- Holds a planetary gearbox in a robot's turntable and lets a fitter set the play between its pinion and a fixed ring gear, by 0.5 mm either way.
- Turntable: bore 146 mm, with a recess 202 mm across and 12 mm deep on top; 18 mm of plate remains below it. The bore's centre lies 297.5 mm from the ring's axis and 2 mm to one side of the line from that axis to the pinion. Four M10 threads on a 176 mm circle.
- Gearbox: spigot 130 mm across, 30 mm long; flange 142 mm square and 16 mm thick, with four M10 x 30 screws on a 165 mm circle at 45°.
- Peak torque on the gearbox case: 600 N m. The teeth, at the pinion's pitch radius of 42.5 mm and a pressure angle of 20°, then also push the gearbox sideways with 15 kN.
- Set at assembly, then locked for years.
- 60 needed each year.

Slotted holes would let the gearbox slide, but the spigot would lose its seat. A bush with its bore 2 mm off centre keeps both fits round: turned ±15°, it moves the pinion 2 x sin 15° = 0.5 mm to or from the ring.

It is turned from S235; the off-centre bore and four arc slots are then milled. The spigot is 145.85 mm, so it turns freely in its 146 mm bore, and its thinnest wall is 5.9 mm.

The 200 mm flange is 15 mm thick because the gearbox's screws reach 14 mm into it. It stands 3 mm out of the recess. The slots' screw heads lie outside the gearbox's flange, so the mesh can be set with the gearbox in place. Four M10 at about 27 kN each hold 4 x 27 x 0.15 x 0.088 = 1.4 kN m of torque alone. With the teeth's side force, though, the worst screw's share at the peak is 15 / 4 + 0.6 / (4 x 0.088) = 5.5 kN, and its friction only 0.15 x 27 = 4.1 kN: the bush could slip within its 0.15 mm of play and upset the mesh. The four screws must therefore be of class 10.9, tightened to about 40 kN each, which gives 0.15 x 40 = 6 kN. They need washers 20 mm across, hardened to 300 HV: over an 11 mm slot a bare head bears on only 40 mm², and at 40 / 40 = 1 kN/mm² would sink into the S235 and work loose. The washer bears on 106 mm², at 0.38 kN/mm², and S235 takes about 0.49.

The part in CadQuery (millimetres):

```python
"""Eccentric bush. Turned with the gearbox on it to set the slew's mesh; its four screws, of class 10.9, then hold it by friction."""

import math
import cadquery as cq


def ring_of(circle, count, start=0):
    return [(circle / 2 * math.cos(a), circle / 2 * math.sin(a)) for a in (math.radians(start + 360 * k / count) for k in range(count))]


CLEAR = {3: 3.4, 4: 4.5, 5: 5.5, 6: 6.6, 8: 9, 10: 11, 12: 13.5, 16: 17.5, 20: 22}
LEAD_IN = 0.5  # chamfer on spigots and seats
BUSH_D, BUSH_PLAY, BUSH_L, BUSH_FLANGE, BUSH_FLANGE_T, BUSH_OFFSET, BUSH_SWING, BUSH_CIRCLE = 146, 0.15, 17.5, 200, 15, 2, 15, 176
BUSH_SCREWS = ring_of(BUSH_CIRCLE, 4)
GEAR_NOSE = (130, 30)
GEAR_SCREWS = ring_of(165, 4, 45)


def arc_slot(circle, swing, width, depth):
    """A round-ended slot along a circle, reaching the swing to either side of +x."""
    r, w, a = circle / 2, width / 2, math.radians(swing)
    c, s = math.cos(a), math.sin(a)
    inner, outer = r - w, r + w
    tip = (r * c - w * s, r * s + w * c)
    return (
        cq.Workplane("XY")
        .moveTo(inner * c, -inner * s)
        .threePointArc((inner, 0), (inner * c, inner * s))
        .threePointArc(tip, (outer * c, outer * s))
        .threePointArc((outer, 0), (outer * c, -outer * s))
        .threePointArc((tip[0], -tip[1]), (inner * c, -inner * s))
        .close()
        .extrude(depth)
    )


axis = cq.Workplane("XY", origin=(-BUSH_OFFSET, 0, BUSH_FLANGE_T))

spigot = cq.Workplane("XY").circle((BUSH_D - BUSH_PLAY) / 2).extrude(-BUSH_L).faces("<Z").edges().chamfer(LEAD_IN)
flange = cq.Workplane("XY").circle(BUSH_FLANGE / 2).extrude(BUSH_FLANGE_T).edges("%CIRCLE").chamfer(LEAD_IN)

bush = (
    flange.union(spigot)
    .copyWorkplane(axis)
    .hole(GEAR_NOSE[0])
    .faces(">Z")
    .edges(cq.selectors.RadiusNthSelector(0))
    .chamfer(LEAD_IN)
)

slot = arc_slot(BUSH_CIRCLE, BUSH_SWING, CLEAR[10], BUSH_FLANGE_T)
for k in range(len(BUSH_SCREWS)):
    bush = bush.cut(slot.rotate((0, 0, 0), (0, 0, 1), 360 * k / len(BUSH_SCREWS)))

bush = bush.copyWorkplane(axis).pushPoints(GEAR_SCREWS).hole(10, BUSH_FLANGE_T)

result = bush
```
